- Guides a smouldering herb stick, 25 mm across, down onto a grate, and lets its heat and smoke out sideways.
- Datum: z = 0 at the upper end, positive downward.
- Above: a stick holder with an M30×1 male thread, 7.5 mm long, shoulder at z = 0. People grip it, so no more than 5 W may reach it.
- Below: an ash cup with the same thread, shoulder at z = 116. Its rim carries a grate 28.8 mm across and 1 mm thick, top at z = 106.5.
- A gauze sleeve of 32 mm bore is welded on from z = 79 to 109; 40% of it is open.
- A follower of 26.4 mm slides behind the stick.
- All of it is drawn out through a 34 mm bore.
- The lower end reaches 200 °C, the holder 60 to 80 °C. Smoke leaves through a tube of 6 mm bore.
- 300 a year.

Heat decides the material. Stainless 304 conducts poorly and stands 200 °C, where aluminium would carry the heat straight to the grip. The part is turned from tube, 32 mm outside, so with its gauze it passes the 34 mm bore.

The bore is 27 mm, for the follower. Between z = 18 and 72 the outside is cut down to 29 mm, which leaves a 1 mm wall of 88 mm² over 54 mm. With 120 to 140 K across it, that passes 3 to 4 W. This keeps within the 5 W, but doesn't make the grip safe: metal burns a hand that holds it for 10 s from about 55 °C, and the aluminium holder is 5 to 25 K hotter. It must cool below 50 °C before a bare hand grips it, or be drawn out with a heat-proof glove, and needs a warning that says so. The burner is out of sight when a hand takes the grip, so the warning belongs on the holder. Its designer is asked to print the signs for a hot surface and for protective gloves on the grip, each 10 mm high, side by side and on two opposite sides. The operating instructions must give the choice of glove or wait, with the 50 °C. The burner's shape stays the same.

Six windows of 11 mm at z = 99.5 face the ember just above the grate. Six holes of 8 mm at z = 86, turned by half a pitch, let the smoke out. Behind the gauze they still have some 120 mm² open, four times the smoke tube's area.

Both ends are tapped M30×1. A step inside the lower thread keeps the grate from rising.

The model, in build123d:

```python
"""Burner."""

from functools import cache
from build123d import *

STICK_BORE = 27
THREAD = 30
THREAD_PITCH = 1
THREAD_LENGTH = 7.5
SOCKET_DEPTH = 10
BURNER_D, BURNER_END, WAIST_D, WAIST = 32, 116, 29, (14, 76)  # the thin waist passes only 3 to 4 W to the stick holder
WINDOWS = 6
WINDOW_D = 11
WINDOW_Z = 99.5
VENT_D = 8
SMOKE_HOLE_Z = 86
DOWN = (Align.CENTER, Align.CENTER, Align.MAX)


def circle_of(pcd, count, start=0.0, z=0.0):
    """Places on a bolt circle."""
    return [Rot(0, 0, start + 360 * k / count) * Pos(pcd / 2, 0, z) for k in range(count)]


def radial(d, count, z, start=0.0):
    """Places round a cylinder, each looking outward."""
    return [place * Rot(0, 90, 0) for place in circle_of(d, count, start, z)]


def profile(*corners):
    """The half section of a turned piece, from its corners (diameter, z) or (diameter, z, chamfer)."""
    spots, points = [Vector(c[0] / 2, 0, c[1]) for c in corners], []
    for k, (corner, spot) in enumerate(zip(corners, spots)):
        beside = (spots[k - 1], spots[(k + 1) % len(spots)])
        points += [spot + (other - spot).normalized() * corner[2] for other in beside] if len(corner) > 2 else [spot]
    return Face(Wire.make_polygon(points))


def drill(places, d, depth):
    """A hole down from each place."""
    with Locations(*places):
        Cylinder(d / 2, depth, align=DOWN, mode=Mode.SUBTRACT)


BURNER_WINDOWS, SMOKE_HOLES = radial(BURNER_D, WINDOWS, WINDOW_Z), radial(BURNER_D, WINDOWS, SMOKE_HOLE_Z, 180 / WINDOWS)


def burner_socket(end, way):
    """The corners of a tapped end, from its mouth inward."""
    core, thread = THREAD - THREAD_PITCH, end + way * (THREAD_LENGTH + 0.5)
    return [(THREAD + 0.2, end), (THREAD + 0.2, end + 2 * way), (THREAD, end + 2 * way), (THREAD, thread), (core, thread), (core, end + way * SOCKET_DEPTH), (STICK_BORE, end + way * SOCKET_DEPTH, 0.7)]


def burner_tube():
    with BuildPart() as tube:
        revolve(profile(*burner_socket(0, 1), *burner_socket(BURNER_END, -1)[::-1], (BURNER_D, BURNER_END), (BURNER_D, WAIST[1]), (WAIST_D, WAIST[1] - 4),
                        (WAIST_D, WAIST[0] + 4), (BURNER_D, WAIST[0]), (BURNER_D, 0)), Axis.Z)
    return tube.part


@cache
def make_burner():
    """The ember glows behind its side windows, and draws its air through them. It is loaded at its cool end."""
    with BuildPart() as burner:
        add(burner_tube())
        drill(BURNER_WINDOWS, WINDOW_D, 6)
        drill(SMOKE_HOLES, VENT_D, 6)
    return burner.part


result = make_burner()
```
